Seal for the service hatch on a robot's elbow. Technicians open the hatch to reach plugs and a belt, and close it again by hand with six small screws. Coolant spray reaches it; the rating is IP56.

The seal lies in a rebate 2 mm deep, under a flat lid that bears on the metal outside it. Each edge of the rebate is a line drawn tight round four circles. Datum: elbow axis; x along the forearm, z up, in mm.

| Circle's centre | Outer edge, radius | Opening, radius |
|---|---|---|
| (268, 208) | 40.5 | 35 |
| (158, 208) | 40.5 | 35 |
| (160, 88) | 42.5 | 37 |
| (244, 114) | 58.5 | 53 |

The lid is thin and its screws stand up to 173 mm apart. Yearly need: 300.

A thin lid with screws 173 mm apart would bow over solid rubber and leak between them. Closed-cell foam needs little force and takes up no water, so I use that.

It is 3 mm thick. In a 2 mm rebate it is squeezed by a third, and because the lid lands on metal, every reassembly closes it to the same 2 mm. Foam takes a set, though, so an old ring is squeezed less: renew it once it stands less than 0.5 mm above the rebate, where the squeeze is down to a fifth.

The ring follows the rebate, 0.3 mm inside its outer edge, so that it drops in without buckling. Its inner edge is flush with the opening. That leaves a band 5.2 mm wide. The screws are outside the rebate, so the ring needs no holes. It is one closed piece without a joint, stamped out of sheet with a rule die.

CAD program (CadQuery, mm):

```python
"""Hatch gasket, drawn flat from the elbow axis: x runs along the forearm, y up, and z through the thickness, from the lid's side inward."""

import math
import cadquery as cq


def polar(radius, angle, about=(0, 0)):
    return about[0] + radius * math.cos(math.radians(angle)), about[1] + radius * math.sin(math.radians(angle))


def grown(circles, by):
    return [(u, v, r + by) for u, v, r in circles]


def wraps(circles):
    """A band laid anticlockwise round circles (u, v, r): where it meets each, and the angle it wraps."""
    normals = [math.degrees(math.atan2(b[1] - a[1], b[0] - a[0]) - math.acos((a[2] - b[2]) / math.dist(a[:2], b[:2]))) for a, b in zip(circles, circles[1:] + circles[:1])]
    return [(normals[k - 1], (normals[k] - normals[k - 1]) % 360) for k in range(len(circles))]


def band(sketch, circles):
    """The outline of lines and arcs round those circles."""
    arcs = [[polar(r, start + turn * f, (u, v)) for f in (0, 0.5, 1)] for (u, v, r), (start, turn) in zip(circles, wraps(circles))]
    sketch = sketch.moveTo(*arcs[0][0]).threePointArc(*arcs[0][1:])
    for start, middle, end in arcs[1:]:
        sketch = sketch.lineTo(*start).threePointArc(middle, end)
    return sketch.close()


HATCH = [(268, 208, 50), (158, 208, 50), (160, 88, 52), (244, 114, 68)]
HATCH_RIM = 15
FOAM = 3
HATCH_REBATE = grown(HATCH, -9.5)

sheet = band(cq.Workplane("XY"), grown(HATCH_REBATE, -0.3))
sheet = band(sheet, grown(HATCH, -HATCH_RIM))

result = sheet.extrude(FOAM)
```
